We need a housing round the motor of a drive that is lowered through a 122 mm opening. Datum: its lower end, z = 0, drive axis at the centre.

- Adapter above: 103.9 mm spigot ending at z = 95.3, four M4 threads there on a 92 circle at −13, 30, 150 and 193°; a 118 mm band starts at z = 101.5.
- The housing goes on from below, over a 40 mm square motor centred at (0, 24), z = 5.8 up, with sockets out to x = 29, and over a 48 mm wide gear box, y = −20 to 46, above z = 74.
- Connectors face −y at x = −10. Receptacle at z = 48.3: 23 mm hole, M3 on a 24.6 square, 18 mm proud. D-sub at z = 18.3: 20 × 11.4 hole, M3 25 apart.
- A screwed plate closes the lower end. The 7.7 kg drive may stand on it.
- The motor runs on 200 V. The adapter is bare aluminium and earthed; the housing has no earth lead of its own.

300 a year, dry air, no money for dies.

The receptacle stands 18 mm proud and must still pass the opening, so the wall that carries it is a flat 28 mm from the axis. A round shell with one deep flat would be mostly chips if cut from a 2.9 kg billet, and a die is ruled out. It is sand cast in A356 round a single core. Ends, rim and connector seat are then milled, and it is painted. The recess, floor and wall, the four screw spots under it, the connector seat, the foot's end and all threads are masked: the shell has 200 V inside and is earthed only by bare metal on the adapter. On the recess wall, 0.05 mm of paint would also take up the spigot's whole 0.1 mm of play. The closing plate's designer is asked to leave its whole upper face bare too, so that the plate is earthed through the foot.

Walls are 4 mm, and 5 mm at the flat for the M3 threads. The outside is 117 mm at the top and narrows by 2° a side towards the foot.

The thick round top has a 104 mm recess for the spigot. It seats on the spigot's end, where the screws are, and its rim stays 0.2 mm off the band, so only one face locates it. The opening is 64 mm wide to pass the sockets. Four bosses, 18 mm high with M5 threads, take the closing plate and the weight on the bench. They do not make the drive safe to leave standing free: the flat keeps the front pair 23 mm from the axis, and about 8 N against the drive's flange, 224 mm above the bench, tips it over. Even a foot that ran all round the edge of the 122 mm opening would raise that only to about 21 N. So a bench stand that holds the drive by that flange is asked of the drive's designer: a plate with a 142 mm hole, which clears the flange's O-ring, 210 mm above the bench and screwed down to it, with M8 threads for two of the flange's fixing screws. The drive hangs in it 10 mm clear of the bench, and stands on its closing plate only while someone holds it.

The model, in CadQuery, has the masking as a note at its head:

```python
"""Cover. Masked when it is painted, for earth and fit: the recess, floor and wall, the screw spots under it, the connector seat, the foot's end and all threads."""

from math import cos, radians, sin, sqrt, tan
import cadquery as cq

PITCH = {3: 0.5, 4: 0.7, 5: 0.8, 6: 1.0, 8: 1.25}  # ISO metric coarse
TAP_DRILL = {3: 2.5, 4: 3.3, 5: 4.2, 6: 5.0, 8: 6.8}
CLEARANCE = {3: 3.4, 4: 4.5, 5: 5.5, 8: 9.0}
PAN_HEAD = {3: (5.6, 2.4), 4: (8, 3.1), 5: (9.5, 3.7)}  # ISO 7045: head, height
DRILL_POINT = 140
MOUTH = 0.3  # chamfer at the mouth of a hole
EDGE = 0.5  # chamfer of turned edges and lead-ins
Z_PLATE = PAN_HEAD[5][1]  # Z_ heights count from the heads of the closing plate's four screws, the drive's lowest points; the cover is drawn from its own lower end, Z_COVER above it
Z_BAND = 107
ADAPTER_SPIGOT_D, ADAPTER_SPIGOT_H = 104, 6
PLATE_T = 2
Z_COVER = Z_PLATE + PLATE_T
COVER_H = Z_BAND - Z_COVER
COVER_D, COVER_TAPER, COVER_TOP_T, COVER_FLAT, COVER_CORNER = 117, 2, 11, -28, 6
COVER_BODY_H = COVER_H - COVER_TOP_T
COVER_FOOT_D = COVER_D - 2 * COVER_BODY_H * tan(radians(COVER_TAPER))
COVER_WALL, COVER_PANEL_T = 4, 5
COVER_OPENING_D, COVER_OPENING_W, COVER_FILLET = 101, 64, 2
COVER_CIRCLE = 92
COVER_SCREW_ANGLES = (-13, 30, 150, 193)
SPOT_D = 9
SPOT_DEPTH = 1
FEET, FOOT_BOSS_D, FOOT_BOSS_H, FOOT_TAP = [(0, 51), (-36, 36), (-44, -23), (44, -23)], 10, 18, 12
PANEL_X, Z_POWER, Z_ENCODER = -10, 54, 24
POWER_PITCH = 24.6
POWER_CUTOUT = 23
DSUB_PITCH = 25
DSUB_CUTOUT, DSUB_CUTOUT_R = (20, 11.4), 2.5


def polar(r, angle):
    return r * cos(radians(angle)), r * sin(radians(angle))


COVER_HOLES = [polar(COVER_CIRCLE / 2, angle) for angle in COVER_SCREW_ANGLES]


def at(points, z):
    return cq.Workplane("XY", origin=(0, 0, z)).pushPoints(points)


def on_panel(z):
    """A workplane on the cover's flat wall, with its z pointing outward."""
    return cq.Workplane("XZ", origin=(PANEL_X, COVER_FLAT, z))


def drilled_depth(size, depth):
    return depth + 3 * PITCH[size]


def tapped_hole(size, depth):
    """The room of a tapped hole that goes up from the origin."""
    r, drill_r, drilled = size / 2, TAP_DRILL[size] / 2, drilled_depth(size, depth)
    return (
        cq.Workplane("XZ")
        .polyline([
            (0, 0),
            (r + MOUTH, 0),
            (r, MOUTH),
            (r, depth),
            (drill_r, depth),
            (drill_r, drilled),
            (0, drilled + drill_r / tan(radians(DRILL_POINT / 2))),
        ])
        .close()
        .revolve(360, (0, 0), (0, 1))
    )


def cover_outline(d, flat, corner, z):
    """A circle cut off at y = flat, with rounded corners."""
    r = d / 2
    x = sqrt((r - corner) ** 2 - (flat + corner) ** 2)
    share = r / (r - corner)
    arc_x, arc_y = x * share, (flat + corner) * share
    return (
        cq.Workplane("XY", origin=(0, 0, z))
        .moveTo(-x, flat)
        .lineTo(x, flat)
        .tangentArcPoint((arc_x, arc_y), relative=False)
        .threePointArc((0, r), (-arc_x, arc_y))
        .tangentArcPoint((-x, flat), relative=False)
        .close()
        .val()
    )


def cover_d(z):
    return COVER_FOOT_D + 2 * z * tan(radians(COVER_TAPER))


def cover_room():
    """The inside of the cover as it is cast, with the bosses for the bottom plate and the opening for the motor."""
    ceiling, inner_flat = COVER_BODY_H - SPOT_DEPTH, COVER_FLAT + COVER_PANEL_T
    outlines = [cover_outline(cover_d(z) - 2 * COVER_WALL, inner_flat, 3, z) for z in (0, ceiling)]
    opening_h = COVER_H - ceiling + COVER_FILLET
    opening_plane = cq.Workplane("XY", origin=(0, 0, ceiling - COVER_FILLET))
    opening = (
        opening_plane.circle(COVER_OPENING_D / 2)
        .extrude(opening_h)
        .intersect(
            opening_plane.center(0, inner_flat + COVER_OPENING_D / 2)
            .rect(COVER_OPENING_W, COVER_OPENING_D)
            .extrude(opening_h)
        )
        .edges("|Z")
        .fillet(COVER_CORNER)
    )
    return (
        cq.Workplane(obj=cq.Solid.makeLoft(outlines, True))
        .faces(">Z")
        .edges()
        .fillet(COVER_FILLET)
        .cut(at(FEET, 0).circle(FOOT_BOSS_D / 2).extrude(FOOT_BOSS_H))
        .union(opening)
    )


def cover_top():
    """The round top with the recess for the adapter's spigot"""
    return (
        cq.Workplane("XY", origin=(0, 0, COVER_BODY_H))
        .circle(COVER_D / 2)
        .extrude(COVER_TOP_T)
        .faces(">Z")
        .edges()
        .chamfer(1)
        .faces(">Z")
        .workplane()
        .hole(ADAPTER_SPIGOT_D, ADAPTER_SPIGOT_H)
        .faces(">Z")
        .edges(cq.selectors.RadiusNthSelector(0))
        .chamfer(EDGE)
    )


def cover_blend():
    """The fillet where the flat wall meets the overhanging top"""
    length = sqrt((COVER_D / 2 - COVER_CORNER) ** 2 - (COVER_FLAT + COVER_CORNER) ** 2) - 0.5
    plane = cq.Workplane("YZ")
    return (
        plane.center(COVER_FLAT, COVER_BODY_H)
        .rect(2 * COVER_FILLET, 2 * COVER_FILLET)
        .extrude(length, both=True)
        .cut(
            plane.center(COVER_FLAT - COVER_FILLET, COVER_BODY_H - COVER_FILLET)
            .circle(COVER_FILLET)
            .extrude(length, both=True)
        )
    )


outlines = [cover_outline(cover_d(z), COVER_FLAT, COVER_CORNER, z) for z in (0, COVER_BODY_H)]
cover = (
    cq.Workplane(obj=cq.Solid.makeLoft(outlines, True))
    .union(cover_top())
    .union(cover_blend())
    .cut(cover_room())
)

screw_spots = at(COVER_HOLES, COVER_BODY_H - SPOT_DEPTH)
cover = cover.cut(screw_spots.circle(SPOT_D / 2).extrude(SPOT_DEPTH))
screw_holes = at(COVER_HOLES, COVER_BODY_H - SPOT_DEPTH)
cover = cover.cut(screw_holes.circle(CLEARANCE[4] / 2).extrude(COVER_TOP_T))

foot_hole = tapped_hole(5, FOOT_TAP).val()
cover = cover.cut(at(FEET, 0).eachpoint(lambda place: foot_hole.moved(place)))

power = on_panel(Z_POWER - Z_COVER)
encoder = on_panel(Z_ENCODER - Z_COVER)
cover = (
    cover.cut(power.circle(POWER_CUTOUT / 2).extrude(-COVER_PANEL_T))
    .cut(power.rarray(POWER_PITCH, POWER_PITCH, 2, 2).circle(3 / 2).extrude(-COVER_PANEL_T))
    .cut(encoder.rarray(DSUB_PITCH, 1, 2, 1).circle(3 / 2).extrude(-COVER_PANEL_T))
    .cut(
        on_panel(Z_ENCODER - Z_COVER)
        .rect(*DSUB_CUTOUT)
        .extrude(-COVER_PANEL_T)
        .edges("|Y")
        .fillet(DSUB_CUTOUT_R)
    )
)

result = cover
```
